A servo turns an ultrasonic sensor 90° to each side on a teaching robot. Your part joins the two; 3,000 a year. Origin: the turning axis at the top of the servo's horn, with z up and the sensor looking toward -x.

The horn's arms lie along y and take 2.2 mm tapping screws at y ±12.5. On the axis a screw head stands up, 4 mm across.

The sensor board, 45 x 20.5 mm, faces forward at x -9.5, centred at z 22. From its front stand two cans, 16 mm across, at y ±13, and a crystal of 10.2 x 3.8 mm at z 14.6. A row of four solder tails, 7.5 mm long, lies at z 30. Its M1.6 screws are at y ±20.8, z 13.5 and 30.5.

A circuit board's edge stands 30 mm behind the axis. The sensor weighs about 9 g. Pupils will see this part first, so give it some character.

The sensor weighs only 9 g, so looks and easy making decide. I cut the part from 2.5 mm black acrylic by laser, heat it along the neck and bend it once to a right angle. The inside radius is one thickness.

The foot is 38.5 mm wide and covers both horn screws, with 2.6 mm holes for them. A 5 mm hole in the middle clears the screw head on the axis. The neck is 21 mm wide, which keeps the heated line short.

The upright plate is 47 mm wide and stands in front of the sensor board. The cans pass through 16.6 mm holes and look like eyes. Slots clear the crystal and the solder tails, so the board lies flat. Between the can holes and the slots only about 1.4 mm of acrylic remains, enough for this weight but likely to crack in a hard knock.

Two pointed ears and a small crest are there for looks. The ears' tips and the plate's lower corners are rounded, since hands touch them.

CAD program (CadQuery, mm):

```python
"""Head bracket."""

import cadquery as cq

M1_6_HOLE = 2.0
ACRYLIC_T = 2.5
HORN_SCREW_Y = 12.5
FOOT_X, FOOT_W, NECK_W, FACE_X, FACE_W = (-6.7, 7.7), 38.5, 21.0, -9.5, 47.0
CHIN_Z, BROW_Z, EAR_Z, EAR_W, CREST_H, CREST_TIP = 5.3, 36.0, 41.8, 8.0, 0.9, 1.7
EYE_Z = 22.0
EYE_Y = 13.0
CAN_D = 16.0
CRYSTAL_Z = -7.4
SONAR_PINS_Z = 8.0
SONAR_SCREWS = [(y, z) for y in (-20.8, 20.8) for z in (-8.5, 8.5)]

t = ACRYLIC_T

foot = (
    cq.Workplane("XY")
    .moveTo(sum(FOOT_X) / 2, 0)
    .rect(FOOT_X[1] - FOOT_X[0], FOOT_W)
    .extrude(t)
    .edges("|Z")
    .fillet(1.5)
    .pushPoints([(0, 0)])
    .circle(2.5)  # clears the horn's screw
    .cutBlind(t)
    .pushPoints([(0, -HORN_SCREW_Y), (0, HORN_SCREW_Y)])
    .circle(1.3)
    .cutBlind(t)
)

# The upright plate: across in x, up in y.
side, neck = FACE_W / 2, NECK_W / 2
half = [(side, CHIN_Z), (side, EAR_Z), (side - EAR_W, BROW_Z), (neck, BROW_Z), (neck, BROW_Z + CREST_TIP), (neck - 2, BROW_Z + CREST_H)]
sonar_pins = cq.Sketch().rect(12, 3.8).vertices().fillet(1)
face = (
    cq.Workplane("YZ", origin=(FACE_X, 0, 0))
    .polyline(half + [(-x, y) for x, y in reversed(half)])
    .close()
    .extrude(-t)
    .edges("|X and (<Y or >Y)")
    .fillet(1.5)
    .pushPoints([(-EYE_Y, EYE_Z), (EYE_Y, EYE_Z)])
    .circle(CAN_D / 2 + 0.3)
    .cutBlind(-t)
    .pushPoints([(y, EYE_Z + z) for y, z in SONAR_SCREWS])
    .circle(M1_6_HOLE / 2)
    .cutBlind(-t)
    .pushPoints([(0, EYE_Z + CRYSTAL_Z)])
    .slot2D(11.5, 4.8)
    .cutBlind(-t)
    .pushPoints([(0, EYE_Z + SONAR_PINS_Z)])
    .placeSketch(sonar_pins)
    .cutBlind(-t)
)

# One sheet, bent hot; the bend's radius is one thickness
bend = (
    cq.Workplane("XZ")
    .moveTo(FOOT_X[0], 0)
    .lineTo(FACE_X + t, 0)
    .tangentArcPoint((FACE_X - t, 2 * t), relative=False)
    .lineTo(FACE_X - t, CHIN_Z)
    .lineTo(FACE_X, CHIN_Z)
    .lineTo(FACE_X, 2 * t)
    .tangentArcPoint((FACE_X + t, t), relative=False)
    .lineTo(FOOT_X[0], t)
    .close()
    .extrude(NECK_W / 2, both=True)
)

result = bend.union(foot).union(face)
```
